A vertical spindle carries a laboratory tube rack, and this part holds its two bearings; 300 are needed a year. Take the top face of a 4 mm steel mounting plate as zero: the plate has a 34.3 mm hole and three 4.5 mm screw holes on a 22.5 mm radius, 120° apart, with M4 screws coming from below. The bearings are 10 × 26 × 8 mm. The lower one lies from −3 to +5 mm and must slide under a spring washer (25.6 mm outside, 1.4 mm high at work) and a 26 × 0.5 mm shim above it; the upper one lies from 32 to 40 mm and is pressed in from above and must be carried from below. Expect a tilting moment of 1.2 N m, indoors and dry.

The two seats must line up, so I want one solid turned part with the pilot and both seats true to one axis. Aluminium 6061 cuts quickly and is ample: 1.2 N m over 35 mm is only 34 N at each bearing.

The body is 34 mm across and leaves 4 mm of wall round the bearings. Its lowest 3 mm is the pilot in the plate's hole. Above it a 56 × 8 mm flange sits on the plate, with three M4 threads through it.

The upper seat is 25.99 mm for a press fit. The lower is 26.02 mm so that the ring slides, and 9.9 mm deep: 8 for the bearing, 1.4 for the spring washer and 0.5 for the shim. Between them the bore narrows to 22 mm. That gives each end a 2 mm shoulder and leaves the inner rings and spindle free. Both ends are chamfered 0.5 mm to start the bearings.

CAD program (FreeCAD, mm):

```python
"""Bearing housing. The pilot's lower end is at z = 0, so the plate's top face is at z = 3."""

import math

import FreeCAD as App
import Part
from FreeCAD import Vector

LEAD_IN = 0.5
BEARING = (10, 26, 8)  # 6000-2RS
BEARING_SEAT_D = 25.99  # 26 M7, above
SLIDING_SEAT_D = 26.02  # 26 G7, below
WAVE_WASHER = (21.4, 25.6, 0.3, 1.4)  # bore, outside, sheet and working height; 3.2 high when free
SHIM = (19, 26, 0.5)  # DIN 988
BEARING_SPAN = 35
HOUSING_D = 34
HOUSING_FLANGE = (56, 8)
HOUSING_PILOT_L = 3
HOUSING_SHOULDER_D = 22
HOUSING_SCREW_R = 22.5
HOUSING_L = BEARING_SPAN + BEARING[2]
SLIDING_SEAT_L = BEARING[2] + WAVE_WASHER[3] + SHIM[2]


def polar(radius, angle):
    return radius * math.cos(math.radians(angle)), radius * math.sin(math.radians(angle))


HOUSING_SCREWS = [polar(HOUSING_SCREW_R, angle) for angle in (60, 180, 300)]


def end_edges(part):
    """The round edges of both end faces."""
    return [
        e for e in part.Edges
        if isinstance(e.Curve, Part.Circle)
        and min(abs(e.CenterOfMass.z), abs(e.CenterOfMass.z - HOUSING_L)) < 1e-4
    ]


housing = Part.makeCylinder(HOUSING_D / 2, HOUSING_L)
housing = housing.fuse(
    Part.makeCylinder(HOUSING_FLANGE[0] / 2, HOUSING_FLANGE[1], Vector(0, 0, HOUSING_PILOT_L))
).removeSplitter()
housing = housing.cut(Part.makeCylinder(HOUSING_SHOULDER_D / 2, HOUSING_L))
housing = housing.cut(Part.makeCylinder(SLIDING_SEAT_D / 2, SLIDING_SEAT_L))  # seats for 6000 bearings
housing = housing.cut(Part.makeCylinder(BEARING_SEAT_D / 2, BEARING[2], Vector(0, 0, BEARING_SPAN)))
housing = housing.makeChamfer(LEAD_IN, end_edges(housing))
for x, y in HOUSING_SCREWS:
    housing = housing.cut(Part.makeCylinder(4 / 2, HOUSING_L, Vector(x, y, 0)))

result = housing
Part.show(result)
```
